Design the piston for a 30 mm air cylinder with a 10 mm stroke, working at up to 6 bar and 100 strokes a minute in lightly oiled air. Forward is the working direction, and the datum is the rim of the rear cap, where the piston rests; inside 23 mm the cap is hollow. A steel push rod, 11.92 mm across with an M8 end 12 mm long, has its shoulder 24 mm ahead of the datum. A return spring, 20.5 mm inside and 24.5 mm outside, ends 16 mm ahead.

A 3 mm rubber washer of 18 mm diameter sits on the rod and meets a stop 40 mm ahead at full stroke. Sealing is by a 25 x 2.5 O-ring, guiding by a split PTFE ring, 26.9 mm inside and 3.9 mm wide. The rod adds 133 N of side load and must be turned to one angle from behind during assembly. Yearly need: 1,200.

I turn it from 6061-T6 and hard anodise it. The outside, both grooves, the pilot and the thread come from one chucking, so seal and rod share an axis.

The head is 29.6 mm across, 0.2 mm clear of the bore all round, so only the O-ring and the guide ring touch. The O-ring's groove is 25.8 mm at its root, which squeezes the 2.5 mm cord to 2.1 mm. A 19.5 mm boss runs 11 mm forward inside the spring and centres it. Its face lies 27 mm from the datum, which with the rubber washer leaves exactly 10 mm of stroke.

The rod's shoulder seats at the bottom of an 11.96 mm pilot, 3 mm deep, with M8 thread behind it. At the rear a 26 mm pad rests on the cap's rim. A slot 2.5 mm wide across the pad takes a driver to set the rod's angle, and lets air reach the whole rear face at the start.

The model, in OpenSCAD:

```openscad
// Piston. Piston with its stop boss; the boss's face is z = 0, and z points forward.
//
// Names ending in _X are places along the cylinder, counted from 11 mm behind the cap's rim.

$fn = 96;
eps = 0.01;

LEAD_IN = 0.5;
M8 = [8, 1.25];
DRILL_POINT = 140;
SMALL_LEAD_IN = 0.3;
BORE = 30;
BORE_L = 54;
STROKE = 10;
RUNNING_PLAY = 0.04;
BUSH_FLANGE_D = 19.5;  // the flange centres the spring and stops the piston
BUSH_FLANGE_L = 3;
SPIGOT_L = 11;
PISTON_D = BORE - 0.4;  // only its seal and guide ring, both greased, touch the bore
PISTON_L = 12;
PISTON_PAD_D = 26;  // rests on the cap
PISTON_PAD_L = 4;
PISTON_SLOT_W = 2.5;  // for the driver that turns the piston, and the rod with it, to the rod's angle
PISTON_SLOT_L = 2;
PISTON_LAND = 1.6;
GUIDE_GROOVE_D = 26.9;  // ISO 10766 housing
GUIDE_GROOVE_W = 4;
BUMPER_L = 3;
PISTON_GROOVE_D = 25.8;
PISTON_GROOVE_W = 3.2;
PISTON_FRONT_X = SPIGOT_L + PISTON_PAD_L + PISTON_L;
PISTON_SEAL_X = PISTON_FRONT_X - PISTON_LAND - PISTON_GROOVE_W / 2;
GUIDE_RING_X = PISTON_FRONT_X - PISTON_L + PISTON_LAND + GUIDE_GROOVE_W / 2;
PISTON_BOSS_X = BORE_L - BUSH_FLANGE_L - STROKE - BUMPER_L;
PISTON_THREAD_L = 18;
PISTON_DRILL_L = 22;
ROD_D = 12;
ROD_GROUND_D = ROD_D - 0.08;  // pressing closes the bush's bore by 0.02
ROD_PILOT_D = ROD_GROUND_D + RUNNING_PLAY;
ROD_PILOT_L = 3;

function point_length(d) = d / 2 / tan(DRILL_POINT / 2);

r = PISTON_D / 2;
boss_r = BUSH_FLANGE_D / 2;
pad_r = PISTON_PAD_D / 2;
core = round((M8[0] - M8[1]) * 10) / 10;
front = PISTON_FRONT_X - PISTON_BOSS_X;
rear = SPIGOT_L - PISTON_BOSS_X;

module body() {
    rotate_extrude()
        polygon([
            [0, rear],
            [pad_r - LEAD_IN, rear],
            [pad_r, rear + LEAD_IN],
            [pad_r, front - PISTON_L],
            [r - LEAD_IN, front - PISTON_L],
            [r, front - PISTON_L + LEAD_IN],
            [r, front - LEAD_IN],
            [r - LEAD_IN, front],
            [boss_r, front],
            [boss_r, -LEAD_IN],
            [boss_r - LEAD_IN, 0],
            [0, 0]
        ]);
}

module groove(x, root_d, width) {
    rotate_extrude()
        translate([root_d / 2, x - PISTON_BOSS_X - width / 2])
            square([BORE, width]);
}

module slot() {
    translate([-BORE / 2, -PISTON_SLOT_W / 2, rear - eps])
        cube([BORE, PISTON_SLOT_W, PISTON_SLOT_L + eps]);
}

// Pilot and thread for the rod
module rod_hole() {
    pilot_r = ROD_PILOT_D / 2;
    rotate_extrude()
        polygon([
            [0, eps],
            [0, -PISTON_DRILL_L - point_length(core)],
            [core / 2, -PISTON_DRILL_L],
            [core / 2, -PISTON_THREAD_L],
            [M8[0] / 2, -PISTON_THREAD_L],
            [M8[0] / 2, -ROD_PILOT_L],
            [pilot_r, -ROD_PILOT_L],
            [pilot_r, -SMALL_LEAD_IN],
            [pilot_r + SMALL_LEAD_IN + eps, eps]
        ]);
}

difference() {
    body();
    groove(PISTON_SEAL_X, PISTON_GROOVE_D, PISTON_GROOVE_W);
    groove(GUIDE_RING_X, GUIDE_GROOVE_D, GUIDE_GROOVE_W);
    slot();
    rod_hole();
}
```
